- Links a painting robot's shoulder and elbow gearboxes. 1,000 a year.
- Datum: shoulder axis. Distances are outward from the robot's middle plane.
- Shoulder gearbox: output face at 143 mm, 135 across. Six M14 threads at radius 52, at 0° and ±29° ahead and behind. Case: 190 across to 109 mm, 160 to 133 mm. Its 16 M8 screw heads, on a 175 mm circle, reach 117 mm.
- Elbow gearbox, 650 mm along: output face at 144 mm, 105 across. Six M10 threads at radius 36, at 0° and ±34°. Case: 145 across to 115 mm, 124 to 134 mm. Its 16 M6 screw heads, on a 135 mm circle, reach 121 mm.
- A 32 mm cable sleeve and a 24 mm conduit run side by side from joint to joint, protected.
- Stop noses, 32 mm wide, cross the seams by 17 mm: shoulder radius 106, 45° below forward, seam at 85; elbow radius 84, forward, seam at 95. Contact at 73° back and 98° forward; elbow 78° up and 88° down.
- Load: 1,029 N m peak, 13 kN at the shoulder stop. Shoulder torque is scarce.
- Both gearboxes are greased through this part.
- For setting zero, the links at the shoulder and the elbow have a 4 mm notch in their rims, 28° and 22° below forward. A key drops into each and into a matching notch here.
- An earth lead ends here, under an M5 screw on bare metal.

Low weight and a protected cable way both call for a hollow box. I cast it in A356-T6 with one sand core and 5.5 mm walls, and mill both hubs in one clamping so that the axes stay parallel.

The waist is 140 mm wide and about 110 mm deep. As a plain box it sees about 10 MPa at 1,029 N m. The bevelled corners raise that somewhat, but strength doesn't set the wall.

The arm bows out to 242 mm. The shoulder's screw heads reach about 190 mm, and the sleeve passes outside them. An open scoop at each hub lets in the screws and conduits, and also supports the core. Bosses inside carry the conduits' clips.

The hub floors are 30 and 15 mm thick. In a stop, 1,029 N m puts 3.3 kN on each M14 and the 13 kN adds 2.2 kN, which clamping friction can hold. Cast ribs on the hubs meet the stops. A threaded port through each hub's middle takes the grease.

The model, in build123d:

```python
"""Upper arm, upright: X forward, Z up from the shoulder axis. Outward is -Y, the robot's right."""

from collections import namedtuple
from functools import cache
from math import acos, atan2, cos, degrees, dist, hypot, radians, sin, tan
from build123d import *

UPPER = 650
RANGES = [(-165, 165), (-70, 95), (-75, 85), (-180, 180), (-115, 115), (-360, 360)]
DRAFT = tan(radians(1.5))
LEAD = 0.8  # lead-in chamfer of a seat
PITCH = {3: 0.5, 4: 0.7, 5: 0.8, 6: 1, 8: 1.25, 10: 1.5, 12: 1.75, 14: 2, 16: 2, 20: 2.5}
TAP_DRILL = {3: 2.5, 4: 3.3, 5: 4.2, 6: 5, 8: 6.8, 10: 8.5, 12: 10.2, 14: 12, 16: 14}
CLEAR = {3: 3.4, 4: 4.5, 5: 5.5, 6: 6.6, 8: 9, 10: 11, 12: 13.5, 14: 15.5, 16: 18}
DRILL_POINT = tan(radians(20))  # 140 degree drills
CORD = 2
GROOVE_DEEP = 1.5
HUB_RING = 44
HARD_WASHER = {10: (10.5, 18, 1.6), 14: (15, 24, 2.5)}  # ISO 7092: bore, outside, thickness
NOTCH_W, NOTCH_L = 4, 5  # zero notches: at an axis' zero a 4 mm key drops into those of both its links
EARTH_SCREW = 5


def side(way, origin=(0, 0, 0)):
    """A sketch plane that looks out of a link; heights on it are measured along that way."""
    normal, across = {"up": ((0, 0, 1), (1, 0, 0)), "down": ((0, 0, -1), (1, 0, 0)), "left": ((0, 1, 0), (1, 0, 0)),
                      "right": ((0, -1, 0), (1, 0, 0)), "front": ((1, 0, 0), (0, 1, 0)), "rear": ((-1, 0, 0), (0, 1, 0))}[way]
    return Plane(origin, across, normal)


UP, DOWN, LEFT, RIGHT, FRONT, REAR = map(side, ("up", "down", "left", "right", "front", "rear"))


def polar(r, angle, at=(0, 0)):
    return at[0] + r * cos(radians(angle)), at[1] + r * sin(radians(angle))


def bolt_circle(d, count, start=0, at=(0, 0)):
    return [polar(d / 2, start + k * 360 / count, at) for k in range(count)]


def outline(points):
    """A closed wire through corners (x, y) or (x, y, fillet radius)."""
    turns = []
    for k, (x, y, *r) in enumerate(points):
        here = Vector(x, y)
        back, on = ((Vector(*points[i % len(points)][:2]) - here).normalized() for i in (k - 1, k + 1))
        if r and r[0]:
            half = acos(back.dot(on)) / 2
            turns.append([here + back * (r[0] / tan(half)), here + (back + on).normalized() * (r[0] / sin(half) - r[0]), here + on * (r[0] / tan(half))])
        else:
            turns.append([here])
    edges = []
    for turn, following in zip(turns, turns[1:] + turns[:1]):
        if len(turn) == 3:
            edges.append(Edge.make_three_point_arc(*turn))
        edges.append(Edge.make_line(turn[-1], following[0]))
    return Wire(edges)


def hull_spans(circles):
    """The tangents, from point to point, of a band round circles (x, y, r) that are listed anticlockwise."""
    spans = []
    for (x0, y0, r0), (x1, y1, r1) in zip(circles, circles[1:] + circles[:1]):
        out = degrees(atan2(y1 - y0, x1 - x0) - acos((r0 - r1) / hypot(x1 - x0, y1 - y0)))
        spans.append((polar(r0, out, (x0, y0)), polar(r1, out, (x1, y1)), out))
    return spans


def hull(circles, grow=0):
    """The wire of that band: a circle, slot, teardrop or rounded rectangle."""
    circles = [(x, y, r + grow) for x, y, r in circles]
    if len(circles) == 1:
        return Wire.make_circle(circles[0][2], Plane((*circles[0][:2], 0)))
    spans, edges = hull_spans(circles), []
    for (x, y, r), (_, start, a0), (end, further, a1) in zip(circles, spans[-1:] + spans, spans):
        edges += [Edge.make_three_point_arc(start, polar(r, a0 + (a1 - a0) % 360 / 2, (x, y)), end), Edge.make_line(end, further)]
    return Wire(edges)


def disc(d, at=(0, 0)):
    return [(*at, d / 2)]


def oblong(x0, x1, half, r, y=0):
    return [(x1 - r, y + half - r, r), (x0 + r, y + half - r, r), (x0 + r, y - half + r, r), (x1 - r, y - half + r, r)]


def prism(plane, wire, low, high):
    return Solid.extrude(Face(plane.offset(low).location * wire), plane.z_dir * (high - low))


def stepped(plane, circles, levels):
    """A drafted body: the band round the circles, grown by so much at each (height, growth)."""
    if len(circles) == 1:
        x, y, r = circles[0]
        return turned([(0, levels[0][0]), *[(r + grow, h) for h, grow in levels], (0, levels[-1][0])], plane, (x, y))
    return Solid.make_loft([plane.offset(h).location * hull(circles, grow) for h, grow in levels], ruled=True)


def half_section(points):
    return Face(Plane.XZ.location * outline(points))


def turned(points, plane=UP, at=(0, 0)):
    """The body of revolution of corners (r, height) about the plane's normal."""
    return plane.location * Pos(*at) * Solid.revolve(half_section(points), 360, Axis.Z)


def flowing(rows, count):
    """Sections at even steps on curves through the rows that never overshoot them."""
    steps = [dist(a, b) for a, b in zip(rows, rows[1:])]
    rates = [[(v - u) / h for u, v in zip(a, b)] for a, b, h in zip(rows, rows[1:], steps)]
    slopes = [rates[0], *([2 * p * q / (p + q) if p * q > 0 else 0 for p, q in zip(a, b)] for a, b in zip(rates, rates[1:])), rates[-1]]
    out = []
    for i in range(count):
        s, k = i * sum(steps) / (count - 1), 0
        while k < len(steps) - 1 and s > steps[k]:
            s, k = s - steps[k], k + 1
        t, h = s / steps[k], steps[k]
        out.append([(1 + 2 * t) * (1 - t) ** 2 * a + t * (1 - t) ** 2 * h * p + t * t * (3 - 2 * t) * b + t * t * (t - 1) * h * q
                    for a, b, p, q in zip(rows[k], rows[k + 1], slopes[k], slopes[k + 1])])
    return out


class Recess(namedtuple("Recess", "plane circles floor top lead", defaults=[0])):
    """A machined face, seat or pocket: all within the band round the circles is cut away from top down to floor."""

    def solids(self):
        if self.lead:
            return [stepped(self.plane, self.circles, [(self.floor, 0), (self.top - self.lead, 0), (self.top, self.lead)])]
        return [prism(self.plane, hull(self.circles), self.floor, self.top)]


class Holes(namedtuple("Holes", "plane points top d depth kind", defaults=["drill"])):
    """Holes from the height top: "drill" and "ream" go through, "flat" is a counterbore, "pin" and "tap" are blind, "tap through" is not."""

    def drill_depth(self):
        return self.depth + (3 * PITCH[self.d] if self.kind == "tap" else 1.5 * (self.kind == "pin"))

    def drill_size(self):
        return TAP_DRILL[self.d] if "tap" in self.kind else round(self.d - 0.2, 1) if self.kind in ("ream", "pin") else self.d

    def solids(self):
        r, end = self.d / 2, self.top - self.depth
        profile = [(0, self.top), (r, self.top), (r, end), (0, end)]
        if self.kind in ("tap", "pin"):
            core, floor = self.drill_size() / 2, self.top - self.drill_depth()
            profile[3:] = [(core, end), (core, floor), (0, floor - core * DRILL_POINT)]
        return [turned(profile, self.plane, at) for at in self.points]

    def places(self, height):
        """Where the screws of these holes stand, with their heads at that height."""
        return [self.plane.location * Pos(*at, height) for at in self.points]

    def threads(self, male=False):
        return [{"male": male, "d": self.d, "pitch": PITCH[self.d], "from": list(a.position), "to": list(b.position)}
                for a, b in zip(self.places(self.top), self.places(self.top - self.depth))]


def zero_notch(plane, angle, r, face, long=NOTCH_L):
    """A notch in the rim of a joint face, in to the radius r."""
    return Recess(plane, [(*polar(r + k, angle), NOTCH_W / 2) for k in (NOTCH_W / 2, 13)], face - long, face + 0.5)


def radial(angle, *circles):
    """Circles (outward, across, radius) that lie along a ray at this angle."""
    return [(*polar(across, angle + 90, polar(out, angle)), r) for out, across, r in circles]


def cuts(*features):
    return [solid for feature in features for solid in feature.solids()]


Cycloid = namedtuple("Cycloid", "name outside pilot pilot_l flange nose carrier length bore screw case_holes out_screw out_holes ratio grams")
RV2 = Cycloid("cycloidal reducer, frame 40, 105:1", 190, 160, 18, 24, 48, 135, 58, 33, 8, bolt_circle(175, 16, 11.25), 14,
              [polar(52, a + b) for a in (0, 180) for b in (-29, 0, 29)], 105, (3900, 5100, 300))
RV3 = Cycloid("cycloidal reducer, frame 20, 81:1", 145, 124, 16, 20, 39, 105, 49, 29, 6, bolt_circle(135, 16, 11.25), 10,
              [polar(36, a + b) for a in (0, 180) for b in (-34, 0, 34)], 81, (1900, 2600, 200))
STOP_W, STOP_T, STOP_NOSE, STOP_TAIL, STOP_SCREWS, STOP_SCREW = 20, 12, 17, 35, (9, 27), 8
Block = namedtuple("Block", "thickness tail screws screw screw_l tap_deep")  # the screws are of class 10.9
BLOCK, J2_BLOCK = Block(STOP_T, STOP_TAIL, STOP_SCREWS, STOP_SCREW, 25, 15), Block(15, 39, (9, 29), 10, 30, 17.5)
BUFFER_T = 6
OVERRUN = 3
STOP_HALF = STOP_W / 2 + BUFFER_T
Stop = namedtuple("Stop", "angle r seam zero_angle hub_r block")  # where the block and the zero notch lie round the axis; the arm's hub under the nose
J2_STOP, J3_STOP = Stop(-45, 106, 85, -28, 103.2, J2_BLOCK), Stop(0, 84, 95, -22, 81.4, BLOCK)
CLIP_X = 32
CLIP_BOSS = 9
DRUM_RIGHT = J2_STOP.seam
ARM_PARTING, ARM_WALL, ELBOW_RIGHT = 140, 5.5, J3_STOP.seam
ARM_ROWS = [(0, 104, 90, 216, 22, 1), (60, 99, 91, 225, 24, 1), (110, 90, 102, 233, 25, 1), (170, 80, 121, 239, 25, 3), (250, 73, 129, 242, 24, 4),
            (330, 70, 130, 240, 24, 4), (420, 70, 125, 231, 23, 4), (510, 73, 114, 214, 22, 2), (580, 78, 104, 202, 20, 1), (UPPER, 82, 100, 191, 19, 1)]
J3_RIGHT, J3_LEFT = side("right", (0, 0, UPPER)), side("left", (0, 0, UPPER))
WEB2, WEB3 = 30, 15
CARRIER2, CARRIER3 = DRUM_RIGHT + RV2.length, ELBOW_RIGHT + RV3.length
SCOOP2, SCOOP3 = [(0, 0, 71), (0, 84, 32)], [(0, 0, 53), (0, -76, 40)]
ARM_BOSSES, ARM_BOSS_H = [(-34, 176), (34, 176)], 242
ARM_EARTH_AT = (0, 56)  # on the lower scoop's floor, behind the conduits
CLIP_ROWS = {"low": (140, 233), "high": (510, 212)}  # along the arm, seat of the screws' heads
ARM_SCREWS = {name: ([(-CLIP_X, z), (CLIP_X, z)], h) for name, (z, h) in CLIP_ROWS.items()}


def hub_work(name, inner, outer, rv, stop, web):
    seat = stop.seam
    face, spot = seat + rv.length, HARD_WASHER[rv.out_screw][1] + 1
    return {
        f"{name} zero notch": zero_notch(inner, -stop.zero_angle, stop.hub_r - 4, -seat - 3, NOTCH_L + 2),
        f"{name} rim": Recess(inner, disc(rv.outside + 22), -seat - 3, -seat + 2),
        f"{name} skirt": Recess(inner, disc(rv.outside + 3), -seat - rv.flange - rv.screw - 3, -seat - 3, LEAD),
        f"{name} nose room": Recess(inner, disc(rv.pilot + 5), -face + 6, -seat - 3),
        f"{name} seat": Recess(inner, disc(rv.carrier), -face, -face + 6, LEAD),
        f"{name} O-ring seat": Recess(inner, disc(HUB_RING + 2 * CORD), -face - GROOVE_DEEP, -face),
        f"{name} holes": Holes(inner, rv.out_holes, -face, CLEAR[rv.out_screw], web),
        f"{name} spot faces": Holes(outer, rv.out_holes, face + web + 4, spot, 4, "flat"),
        f"{name} plug face": Holes(outer, [(0, 0)], face + web + 4, spot, 4, "flat"),
        f"{name} grease tap": Holes(outer, [(0, 0)], face + web, 10, web, "tap through"),
    }


ARM_WORK = {
    **hub_work("J2", LEFT, RIGHT, RV2, J2_STOP, WEB2),
    **hub_work("J3", J3_LEFT, J3_RIGHT, RV3, J3_STOP, WEB3),
    "earth face": Holes(RIGHT, [(ARM_EARTH_AT[0], ARM_EARTH_AT[1] + 6.5)], CARRIER2 + WEB2 + 4, 25, 4, "flat"),
    "earth tap": Holes(RIGHT, [ARM_EARTH_AT], CARRIER2 + WEB2, EARTH_SCREW, 10, "tap"),
    **{f"{name} spots": Holes(RIGHT, points, h + 6, 12, 6, "flat") for name, (points, h) in ARM_SCREWS.items()},
    **{f"{name} clip holes": Holes(RIGHT, points, h, CLEAR[5], CLIP_BOSS) for name, (points, h) in ARM_SCREWS.items()},
}


def arm_half(w, inner, outer, bevel, flute):
    """Half of the arm's section, (forward, left): ribbed inside, bevelled and fluted outside."""
    return [(9, 0.75 * flute - inner, 6), (17, -inner, 6), (w - (ARM_PARTING - inner) * DRAFT, -inner, 3), (w, -ARM_PARTING), (w - (outer - bevel - ARM_PARTING) * 2 * DRAFT, bevel - outer, 22),
            (w - bevel, -outer, 14), (20, -outer, 12), (9, flute - outer, 12)]


def arm_section(z, *sizes):
    half = arm_half(*sizes)
    return Pos(0, 0, z) * outline(half + [(-x, *rest) for x, *rest in reversed(half)])


def arm_end(z, *sizes, way):
    half = arm_half(*sizes)
    face = Face(Pos(0, 0, z) * outline([(0, half[0][1]), *half, (0, half[-1][1])]))
    return Solid.revolve(face, 180, Axis((0, 0, z), (0, way, 0)))


def stop_lug(plane, stop, angle, way):
    """A rib on the hub that meets the stop's pad when the block lies at this angle; way: the side of the block."""
    def section(h, grow, sunk=0):
        circles = [(stop.r + 5, STOP_HALF + 4), (stop.r - 4, STOP_HALF + 16), (stop.r - 18, STOP_HALF + 18), (stop.r - 14, STOP_HALF + 4)]
        return plane.offset(h).location * hull(radial(angle, *[(out - sunk, way * across, 4) for out, across in circles[::way]]), grow)

    return Solid.make_loft([section(stop.seam + 4, 0), section(ARM_PARTING, 1.2), section(ARM_PARTING + 24, -1, 13)], ruled=True)


@cache
def arm_outside():
    with BuildPart() as body:
        add(Solid.make_loft([arm_section(*row) for row in flowing(ARM_ROWS, 14)]))
        add(arm_end(*ARM_ROWS[0], way=1))
        add(arm_end(*ARM_ROWS[-1], way=-1))
        for plane, r, seat in ((RIGHT, ARM_ROWS[0][1], DRUM_RIGHT), (J3_RIGHT, ARM_ROWS[-1][1], ELBOW_RIGHT)):
            add(stepped(plane, disc(2 * r), [(seat, -5.4 + 1.5), (seat + 40, -3)]))
        for plane, stop, angles in ((RIGHT, J2_STOP, RANGES[1]), (J3_RIGHT, J3_STOP, [-end for end in RANGES[2][::-1]])):
            track, reach = stop.seam + STOP_NOSE + 2.5, stop.r + STOP_T + 4
            add(turned([(stop.hub_r, stop.seam - 1), (stop.hub_r + 0.5, track, 2), (reach, track, 10), (reach + 30, stop.seam - 1)], plane), mode=Mode.SUBTRACT)
            add([stop_lug(plane, stop, stop.angle + end + way * OVERRUN, way) for end, way in zip(angles, (-1, 1))])
        add([stepped(RIGHT, disc(26, at), [(ARM_BOSS_H - 7, 3), (ARM_BOSS_H, 0)]) for at in ARM_BOSSES])
        add(prism(FRONT, outline([(-230, 56), (-186, -110), (-240, -110)]), -120, 120), mode=Mode.SUBTRACT)
        add(prism(FRONT, outline([(-200, UPPER - 22), (-210, UPPER + 90), (-163, UPPER + 90)]), -120, 120), mode=Mode.SUBTRACT)
        for plane, rv, seat in ((RIGHT, RV2, DRUM_RIGHT), (J3_RIGHT, RV3, ELBOW_RIGHT)):
            skirt, nose = seat + rv.flange + rv.screw, seat + rv.length - 9
            add(turned([(0, seat - 1), (rv.outside / 2 - 1, seat - 1), (rv.outside / 2 - 2, skirt), (rv.pilot / 2, skirt), (rv.pilot / 2 - 1, nose), (0, nose)], plane), mode=Mode.SUBTRACT)
    return body.part


@cache
def arm_room():
    sections = []
    for z, w, inner, outer, bevel, flute in flowing(ARM_ROWS[2:-1], 12):
        w, outer = w - ARM_WALL, outer - ARM_WALL
        half = [(9, 0.75 * flute - inner - ARM_WALL, 6), (17, -inner - ARM_WALL, 6), (w, -inner - ARM_WALL, 5), (w - 3.5, bevel - 3 - outer, 16), (w - bevel + 3, -outer, 9), (22, -outer, 10), (10, flute - outer, 10)]
        sections.append(Pos(0, 0, z) * outline(half + [(-x, y, r) for x, y, r in reversed(half)]))
    floor2, floor3 = CARRIER2 + WEB2 + 2, CARRIER3 + WEB3 + 2
    with BuildPart() as room:
        add(Solid.make_loft(sections))
        add(stepped(J3_RIGHT, disc(RV3.outside + 20), [(ELBOW_RIGHT, 0), (CARRIER3 - 14, 0), (CARRIER3, -9), (floor3 + 1, -9)]), mode=Mode.SUBTRACT)
        for plane, stop in ((RIGHT, J2_STOP), (J3_RIGHT, J3_STOP)):
            add(stepped(plane, disc(2 * (stop.r + STOP_T + 16)), [(stop.seam, 10), (stop.seam + STOP_NOSE + 2.5 + ARM_WALL, -8)]), mode=Mode.SUBTRACT)
        add([stepped(RIGHT, disc(16, at), [(h - CLIP_BOSS, 0), (h + 6, 3)]) for points, h in ARM_SCREWS.values() for at in points], mode=Mode.SUBTRACT)
        add(stepped(RIGHT, SCOOP2, [(floor2, -4), (floor2 + 4, 0), (ARM_PARTING + 120, 8)]))
        add(stepped(J3_RIGHT, SCOOP3, [(floor3, -3), (floor3 + 3, 0), (ARM_PARTING + 120, 9)]))
        add(prism(UP, hull(oblong(-42, 42, 20, 12, -floor2 - 22)), 50, 130))
    return room.part


outside = arm_outside()
room = arm_room()
work = ARM_WORK

with BuildPart() as part:
    add(outside)
    add(room, mode=Mode.SUBTRACT)
    add(cuts(*[f for f in work.values() if not isinstance(f, Holes)]), mode=Mode.SUBTRACT)
    add(cuts(*[f for f in work.values() if isinstance(f, Holes)]), mode=Mode.SUBTRACT)

result = part.part
```
